- Lower housing of a drone's centre body; keeps grass and dust off the power board and lets air in at the nose (-y).
- Datum: body centre, z = 0 in the plane of the arms.
- Frame plate above: underside at z -25.5, M4 threads at radius 90 on 30°, 90°, and so on. It is 3 mm thick and lies inside this housing's walls, its edge 7 mm in from the cover's inside given below, 10 mm at the nose. A 60 mm hole in its middle opens to the power board on top of it, and six 28 mm square windows at radius 110, on 0°, 60°, and so on, open to the same room.
- Six arms leave at 0°, 60°, and so on. Each carries a rubber plug 40.8 mm wide. The arms are already in the frame when this housing comes up from below.
- The cover slips over the top edge at z 35. Its inside there has corners (±152.5, ±27), (±127.6, ±52.8), (±120.6, ±98.8), (±100.2, ±118.2), (±44.8, ±150.2).
- Four leg sockets, flanges 30 x 46, at (±104.8, ±61), lean outward.
- Grommets: 32 x 16 slot at (51, 0), long way along y; 10 mm holes at (±26, 117).
- A 12 mm push button snaps into the tail at z 0.
- A battery cage lies below z -95.
- Outdoors, -20 to 50 °C; 500 a year.

This is a deep tray with many openings and little load, so I mould it in glass-filled nylon with a 2.2 mm wall. The mould parts at the rim, and the upright sides lean by 3° to release.

Six U-shaped notches, 41 mm wide and open at the top, let the shell come up round the finished arms. The top edge keeps 0.45 mm of play inside the cover. The floor lies at z -46, well above the cage.

Six hollow posts reach up to the frame plate. The M4 heads sink into them and clamp 2.2 mm of nylon. Three low ribs across the floor join opposite posts.

Bays round the leg sockets are open from below, so the sockets can be fitted with the shell in place. Seven slots in the sloping nose let in air; they face forward and need the mould's one slide. The button's hole faces the tail, and I drill it rather than pay for a second slide.

Without walls, the bays would leave gaps of 10 mm and more round each socket, which lead under the frame plate and on through its hole and windows to the power board. So a wall 1.6 mm thick rises from the floor along the three inner sides of each bay, and ends 0.3 mm below the plate. Where a post stands beside a wall I join the two, as the mould's steel between them would be only 1.2 mm thick. Sixteen upright slots in these walls, 2 mm wide at the floor, let out water and air. They come to 660 mm², against 500 mm² in the nose, and are open at the top, so they need no slide.

The walls hold back grass, but not dust. Dust comes in with the air through the nose slots, through the slots and gaps at the bays' walls, and through a 1 mm slit between the plate's edge and the side wall above each bay. The cure is open-cell filter foam, glued inside before the shell is fitted. It is a piece of its own, so I ask the designer of the gaskets to add it to the product:
- Four strips 8 mm thick, 20 mm high and 150 mm long, one along the walls of each bay. They are cut to fit the post and the sloping side, and squeezed into the 18.3 mm between floor and plate. Air and water leave through them.
- A pad 60 x 26 mm, 3 mm thick, behind the nose slots.
- Four strips 60 x 8 mm, 3 mm thick, on the side wall just above each bay, where the plate's edge presses into them.

Until that foam is in the product, the shell doesn't keep dust off the power board, nor clippings fine enough to pass the slots. How warm the power board gets behind the foam is still to be measured.

The part in FreeCAD (millimetres):

```python
"""Body shell."""

import math

import FreeCAD as App
import Part
from FreeCAD import Vector

ARMS = 6
ARM_Z = 490                     # arm plane above the ground; the shell's heights count from this plane
M4_CLEAR = 4.5
DRAFT = 1
SHUT_DRAFT = 3
FACE_R = 155                    # the six faces that the arms leave
FACE_HALF, FACE_NOSE = 28, 37   # along such a face: to the cheek, to the nose
CHEEK, WAIST = (123, 100), (130, 54)
SHELL_WALL, SHELL_TOP, SHELL_BROW, SHELL_KNEE, SHELL_FLOOR = 2.2, 35, -5, -26, -46
SHELL_INSET, SHELL_TUCK, SHELL_CHIN = 3, 17, 8          # 0.45 of play under the canopy
NOTCH_W = 41
VENTS, VENT_PITCH, VENT_W, VENT_H, VENT_Z = 7, 8.5, 3.5, 22, -26
BUTTON_D, BUTTON_Z = 12, 0                      # arming button in the tail
PLATE_GAP = 45
LOWER_T = 3                                         # the lower plate takes the legs: 2.6 kN each in the hardest landing
PLATE_BOTTOM = -PLATE_GAP / 2 - LOWER_T
SHELL_SCREW_R = 90
FEED_AT = (51, 0)
FEED_HOLE = (32, 16)
GROMMET_HOLE = 10
AERIAL_WAYS = [(s * 26, 117) for s in (1, -1)]      # through both plates and the shell
SKID_X = 264
SKID_Z = 15
SPLAY = 19.5
STRUT_Y = 61
SOCKET_S = (ARM_Z + PLATE_BOTTOM - SKID_Z) / math.cos(math.radians(SPLAY))
SOCKET_X = SKID_X - SOCKET_S * math.sin(math.radians(SPLAY))
SOCKET_FLANGE = (30, 46)
BAY_WALL, BAY_PLAY = 1.6, 0.3                       # walls round the leg sockets' bays, and their play under the lower plate
BAY_SLOTS, BAY_SLOT_W = (91, 97), 2                 # slots in these walls let out water and air


def tan(degrees):
    return math.tan(math.radians(degrees))


def polar(r, degrees, side=0.0):
    """The point r out along a direction, and side to the left of it."""
    c, s = math.cos(math.radians(degrees)), math.sin(math.radians(degrees))
    return (r * c - side * s, r * s + side * c)


def on_circle(d, count=4, start=45):
    return [polar(d / 2, start + 360 * k / count) for k in range(count)]


def inset(points, by):
    """An anticlockwise polygon with its sides moved in; by is one figure, or one for each side."""
    by = by if isinstance(by, list) else [by] * len(points)
    lines = []
    for (x0, y0), (x1, y1), d in zip(points, points[1:] + points[:1], by):
        length = math.hypot(x1 - x0, y1 - y0)
        a, b = (y0 - y1) / length, (x1 - x0) / length
        lines.append((a, b, a * x0 + b * y0 + d))
    return [((c * e - f * b) / (a * e - d * b), (a * f - d * c) / (a * e - d * b)) for (a, b, c), (d, e, f) in zip(lines[-1:] + lines, lines)]


def about_z(shape, angle):
    return shape.rotated(Vector(0, 0, 0), Vector(0, 0, 1), angle)


def faceted(points, levels):
    """Flat facets through a polygon that is inset at each (height, inset)."""
    rings = [[Vector(x, y, z) for x, y in inset(points, by)] for z, by in levels]
    facets = [rings[0], rings[-1]]
    for low, high in zip(rings, rings[1:]):
        facets += [[low[k - 1], low[k], high[k], high[k - 1]] for k in range(len(low))]
    return Part.Solid(Part.Shell([Part.Face(Part.makePolygon(f + f[:1])) for f in facets]))


def oblong(x0, x1, y0, y1):
    return [(x0, y0), (x1, y0), (x1, y1), (x0, y1)]


def peg(at, d, z0, z1, draft):
    """An upright cone that is d across at z0 and narrows toward z1, below it."""
    return Part.makeCone(d / 2 - (z0 - z1) * tan(draft), d / 2, z0 - z1, Vector(*at, z1))


def slot_peg(at, length, width, z0, z1, draft, angle=0):
    """The same with the outline of a slot."""
    wires = []
    for z, less in ((z0, 0), (z1, abs(z1 - z0) * tan(draft))):
        a, r = (length - width) / 2, width / 2 - less
        wires.append(Part.Wire([
            Part.LineSegment(Vector(-a, -r, z), Vector(a, -r, z)).toShape(),
            Part.Arc(Vector(a, -r, z), Vector(a + r, 0, z), Vector(a, r, z)).toShape(),
            Part.LineSegment(Vector(a, r, z), Vector(-a, r, z)).toShape(),
            Part.Arc(Vector(-a, r, z), Vector(-a - r, 0, z), Vector(-a, -r, z)).toShape(),
        ]))
    return about_z(Part.makeLoft(wires, True, True), angle).translated(Vector(*at, 0))


def body_outline():
    """The plan of the canopy, anticlockwise from the right end of the nose."""
    front = [polar(FACE_R, -60, -FACE_NOSE), polar(FACE_R, -60, FACE_HALF), (CHEEK[0], -CHEEK[1]), (WAIST[0], -WAIST[1]), (FACE_R, -FACE_HALF)]
    right = front + [(x, -y) for x, y in reversed(front)]
    return right + [(-x, y) for x, y in reversed(right)]


def nose_and_rest(nose, rest):
    return [rest] * (len(body_outline()) - 1) + [nose]


def shell_form(wall=0):
    """The shell's outer body or, with a wall, the room in it: upright sides, tucked in below the knee, and a sloping chin."""
    lean = lambda z: SHELL_INSET + (SHELL_TOP - z) * tan(SHUT_DRAFT) + wall
    chin = lambda z: lean(SHELL_BROW) + SHELL_CHIN * (SHELL_BROW - z) / (SHELL_BROW - SHELL_FLOOR)
    floor, knee, top = SHELL_FLOOR + wall, SHELL_KNEE + wall / 3, SHELL_TOP + wall
    return faceted(body_outline(), [(floor, nose_and_rest(chin(floor), lean(knee) + SHELL_TUCK - wall / 2)), (knee, nose_and_rest(chin(knee), lean(knee))),
                                    (SHELL_BROW, lean(SHELL_BROW)), (top, lean(top))])


def shell_notches():
    """The U that an arm lies in, for each arm."""
    x, r = FACE_R - 15, NOTCH_W / 2
    wide = r + SHELL_TOP * tan(3)
    arc = Part.Arc(Vector(x, -r, 0), Vector(x, 0, -r), Vector(x, r, 0)).toShape()
    sides = Part.makePolygon([Vector(x, r, 0), Vector(x, wide, SHELL_TOP), Vector(x, -wide, SHELL_TOP), Vector(x, -r, 0)])
    notch = Part.Face(Part.Wire([arc] + sides.Edges)).extrude(Vector(20, 0, 0))
    return [about_z(notch, 60 * k) for k in range(ARMS)]


def shell_vents():
    y = FACE_R - 22
    vents = [slot_peg(((k - (VENTS - 1) / 2) * VENT_PITCH, VENT_Z), VENT_H, VENT_W - 0.4, y, y + 20, -DRAFT, 90) for k in range(VENTS)]
    return [vent.rotated(Vector(0, 0, 0), Vector(1, 0, 0), 90) for vent in vents]


def shell_points():
    return on_circle(2 * SHELL_SCREW_R, ARMS, 30)


def socket_bays(wall=0, top=-PLATE_GAP / 2 - 1.5):
    """The bays for the leg sockets or, with a wall, the blocks that they hollow out."""
    x0, half = SOCKET_X - SOCKET_FLANGE[0] / 2 - 1, SOCKET_FLANGE[1] / 2 + 1
    return [about_z(faceted(oblong(x0, FACE_R + 5, y - half, y + half), [(SHELL_FLOOR - 1, -1.2 - wall), (top, -wall)]), a)
            for y in (STRUT_Y, -STRUT_Y) for a in (0, 180)]


def bay_slots():
    """Each crosses both side walls of a bay, from the floor to the open top, so that it needs no slide."""
    r, half = BAY_SLOT_W / 2, SOCKET_FLANGE[1] / 2 + 5
    return [about_z(faceted(oblong(x - r, x + r, y - half, y + half), [(SHELL_FLOOR + SHELL_WALL, 0), (PLATE_BOTTOM, -0.3)]), a)
            for x in BAY_SLOTS for y in (STRUT_Y, -STRUT_Y) for a in (0, 180)]


def shell_inside():
    """Posts under the lower plate, the ribs between them, and the bays' walls, each joined to the post beside it."""
    posts = [peg(at, 13.5, PLATE_BOTTOM, SHELL_FLOOR, -DRAFT) for at in shell_points()]
    ribs = [about_z(faceted(oblong(-SHELL_SCREW_R, SHELL_SCREW_R, -0.8, 0.8), [(SHELL_FLOOR, 0), (SHELL_FLOOR + 9, 0.15)]), a) for a in (30, 90, 150)]
    (x, y), top = shell_points()[0], PLATE_BOTTOM - BAY_PLAY
    webs = [about_z(faceted(oblong(x, x + 10, s * y - 4.5, s * y + 4.5), [(SHELL_FLOOR, 0), (top, 0.4)]), a) for s in (1, -1) for a in (0, 180)]
    return posts + ribs + socket_bays(BAY_WALL, top) + webs


def shell_openings():
    """From below: pockets and holes for its screws, bays for the leg sockets, ways for the battery leads and the aerials."""
    seat = PLATE_BOTTOM - SHELL_WALL
    pockets = [peg(at, 9, seat, SHELL_FLOOR - 1, -DRAFT).fuse(Part.makeCylinder(M4_CLEAR / 2, SHELL_WALL, Vector(*at, seat))) for at in shell_points()]
    bays = socket_bays() + bay_slots()
    low, high = SHELL_FLOOR - 1, SHELL_FLOOR + SHELL_WALL
    aerials = [Part.makeCylinder(GROMMET_HOLE / 2, high - low, Vector(*at, low)) for at in AERIAL_WAYS]
    return pockets + bays + [slot_peg(FEED_AT, *FEED_HOLE, low, high, 0, 90)] + aerials


TAIL_Y = max(y for _, y in body_outline()) - SHELL_INSET - (SHELL_TOP - BUTTON_Z) * tan(SHUT_DRAFT)

shell = shell_form()
shell = shell.cut(shell_form(SHELL_WALL).cut(shell_inside()))
shell = shell.cut(shell_notches())
shell = shell.cut(shell_vents())
shell = shell.cut(shell_openings())
shell = shell.cut(Part.makeCylinder(BUTTON_D / 2, 2 * SHELL_WALL, Vector(0, TAIL_Y, BUTTON_Z), Vector(0, -1, tan(SHUT_DRAFT))))

result = shell.removeSplitter()
Part.show(result)
```
